- Carries the magnets of an outrunner motor and closes their magnetic circuit. 1,500 a year are needed.
- Datum: the seam with the rotor cap, with depths measured downward.
- Cap: a spigot 76.28 mm in diameter enters from above. It is solid for 1.5 mm, then continues as fingers to 3.5 mm.
- Magnets: 42 arcs of 0.39 g, glued inside, with outer faces on a 76.14 mm diameter. They reach from 1.5 to 8.5 mm deep.
- The fixed base starts at 10.5 mm deep and must not be touched.
- Room outside: 90 mm in diameter.
- Each magnet pole gives 24 µWb, which divides between its two neighbours.
- Speed 5,770 rpm. The magnets run 0.3 mm from the stator.
- Rain and dust; low mass.

The ring has to conduct flux, so it is mild steel, and it should be no thicker than the flux needs. Half a pole's flux passes along the wall. Counting only the 7 mm beside the magnets, a 1.4 mm wall carries 12/(1.4 × 7) = 1.2 T. The ring then weighs 27 g.

It lies outside the magnets, so rotation presses them onto the steel. At 5,770 rpm each pushes with 0.00039 × 0.0372 × 604² = 5 N, so speed doesn't pull on the glue.

A height of 10 mm covers the magnets at both ends and leaves 0.5 mm above the base. The 76.2 mm bore makes a 0.08 mm press fit on the cap's spigot.

I turn it from tube, with bore, outside and seam face in one chucking, because a ring that ran out would eat into the 0.3 mm gap. Chamfers of 0.3 mm lead the spigot and magnets in. Paint protects the steel.

The model, in CadQuery:

```python
"""Rotor ring, upward from its lower end; the seam with the rotor cap is at z = RING_H."""

import cadquery as cq

MOTOR_D = 79
MOTOR_R = MOTOR_D / 2
EDGE, LEAD_IN = 0.2, 0.3  # broken edges; chamfers that lead into fits
RING_H, RING_WALL = 10, 1.4
RING_BORE = MOTOR_D - 2 * RING_WALL

ring = (
    cq.Workplane("XY")
    .circle(MOTOR_R)
    .extrude(RING_H)
    .faces("<Z or >Z")
    .edges()
    .chamfer(EDGE)
    .cut(cq.Workplane("XY").circle(RING_BORE / 2).extrude(RING_H))
    .edges(cq.selectors.RadiusNthSelector(0))
    .chamfer(LEAD_IN)
)

result = ring
```
